A bought gearmotor has to be joined to the cap of a worm drive, so that the motor and the part that joins it come off together with two screws. Distances are from the cap's face, plus toward the motor.

- Cap: register 66 mm across and 5.5 mm deep, with an O-ring of 66 × 2 mm at its mouth. Two M10 threads on 112 mm. Outline 98 mm round, with side lugs to 66 mm radius.
- Worm shaft: 35 mm across, ending at -6.5.
- Motor: 65 mm across, spigot 32 × 4 mm, four M6 threads 13 mm deep on 47 mm, at 45 degrees to the M10 line. Its 20 mm shaft is 54 mm long and should reach to about -44.
- M6 × 20 screws; an O-ring of 57 × 1.5 mm seals the motor's face.
- 100 N m either way, outdoors, IP55.
- Yearly number: 5,000.

The load is light: 100 N m puts about 0.9 kN on each M10 screw and 1.1 kN on each M6. Mild steel plate does, laser cut to the cap's outline, milled and then painted against rust, with the spigot and the bore masked to keep their fit.

The flange is 10 mm thick, which brings the motor's shaft to -44. On its inner side a 5 mm spigot, 65.92 mm across, centres in the cap and stays 1.5 mm clear of the worm.

The motor's threads face the plate, so its screws go in from the spigot's side. Their heads are sunk 6.5 mm, which leaves 11.5 mm of screw in the motor. The M10 screws sit outside the motor, where a key reaches them.

A 32 mm bore centres the motor. The groove for its O-ring lies outside the M6 holes, so these cannot leak.

CAD program (FreeCAD, mm):

```python
"""Motor adapter."""

import math
import FreeCAD as App
import Part
from FreeCAD import Vector

CLEAR = {6: 6.6, 8: 9, 10: 11, 14: 15, 16: 18}
EDGE = 1
BARREL_R = 49
LUG_R = 66
LUG_FLAT = 46
LUG_SLOPE = 20
LUG_ROUND = 6
LUG_BLEND = 12
SPIGOT_L = 5
SPIGOT_PLAY = 0.08
ADAPTER_RING = (66, 2)
MOTOR_RING = (57, 1.5)
ADAPTER_T = 10
REGISTER_D = ADAPTER_RING[0]
ADAPTER_SCREW = 10
ADAPTER_PCD = 112
MOTOR_BOSS = (32, 4)
MOTOR_PCD = 47
MOTOR_SCREW = 6
MOTOR_SINK = (11, 6.5)
ADAPTER_SCREWS = [Vector(x, 0, 0) for x in (ADAPTER_PCD / 2, -ADAPTER_PCD / 2)]
MOTOR_SCREWS = [
    Vector(MOTOR_PCD / 2 * math.cos(math.radians(a)), MOTOR_PCD / 2 * math.sin(math.radians(a)), 0)
    for a in (45, 135, 225, 315)
]


def gland(ring, z):
    """The groove under a face at z that squeezes an O-ring by a fifth."""
    bore, cord = ring
    inner, outer, floor = bore / 2, bore / 2 + 1.4 * cord, z - 0.8 * cord
    base = Vector(0, 0, floor)
    return Part.makeCylinder(outer, z - floor + 1, base).cut(Part.makeCylinder(inner, z - floor + 1, base))


def flange():
    """Outline of cap and adapter: a round with a lug on each side."""
    slope = math.radians(LUG_SLOPE)
    normal = Vector(math.sin(slope), math.cos(slope), 0)
    along = Vector(math.cos(slope), -math.sin(slope), 0)

    # hollow arc from the round to the sloping face
    reach, height = BARREL_R + LUG_BLEND, LUG_FLAT + LUG_BLEND
    run = math.sqrt(reach**2 - height**2)
    centre = normal * height + along * run
    blend = [
        centre * (BARREL_R / reach),
        centre - (normal + centre * (1 / reach)).normalize() * LUG_BLEND,
        normal * LUG_FLAT + along * run,
    ]

    # round corner from the sloping face to the end of the lug
    reach, height = LUG_R - LUG_ROUND, LUG_FLAT - LUG_ROUND
    run = math.sqrt(reach**2 - height**2)
    centre = normal * height + along * run
    corner = [
        normal * LUG_FLAT + along * run,
        centre + (normal + centre * (1 / reach)).normalize() * LUG_ROUND,
        centre * (LUG_R / reach),
    ]

    def placed(points, sx, sy):
        return [Vector(sx * p.x, sy * p.y, 0) for p in points]

    # counterclockwise, half a turn at a time from the end of a lug
    edges = []
    for s in (1, -1):
        start = placed(corner, s, -s)[2]
        b1, c1 = placed(blend, s, s), placed(corner, s, s)
        b2, c2 = placed(blend, -s, s), placed(corner, -s, s)
        edges += [
            Part.Arc(start, Vector(s * LUG_R, 0, 0), c1[2]).toShape(),
            Part.Arc(c1[2], c1[1], c1[0]).toShape(),
            Part.makeLine(c1[0], b1[2]),
            Part.Arc(b1[2], b1[1], b1[0]).toShape(),
            Part.Arc(b1[0], Vector(0, s * BARREL_R, 0), b2[0]).toShape(),
            Part.Arc(b2[0], b2[1], b2[2]).toShape(),
            Part.makeLine(b2[2], c2[0]),
            Part.Arc(c2[0], c2[1], c2[2]).toShape(),
        ]
    return Part.Face(Part.Wire(edges))


def spigot(bore, length):
    """A spigot under z = 0 that centres in this bore."""
    r = (bore - SPIGOT_PLAY) / 2
    lead = Part.makeCone(r - EDGE / 2, r, EDGE / 2, Vector(0, 0, -length))
    return lead.fuse(Part.makeCylinder(r, length - EDGE / 2, Vector(0, 0, EDGE / 2 - length)))


adapter = flange().extrude(Vector(0, 0, ADAPTER_T))
adapter = adapter.fuse(spigot(REGISTER_D, SPIGOT_L)).removeSplitter()

bottom = Vector(0, 0, -SPIGOT_L - 1)
through = ADAPTER_T + SPIGOT_L + 2
cuts = [Part.makeCylinder(MOTOR_BOSS[0] / 2, through, bottom), gland(MOTOR_RING, ADAPTER_T)]
for at in ADAPTER_SCREWS:
    cuts.append(Part.makeCylinder(CLEAR[ADAPTER_SCREW] / 2, through, at + bottom))
for at in MOTOR_SCREWS:
    cuts.append(Part.makeCylinder(CLEAR[MOTOR_SCREW] / 2, through, at + bottom))
    cuts.append(Part.makeCylinder(MOTOR_SINK[0] / 2, MOTOR_SINK[1] + 1, at + bottom))
for tool in cuts:
    adapter = adapter.cut(tool)

result = adapter.removeSplitter()
Part.show(result)
```
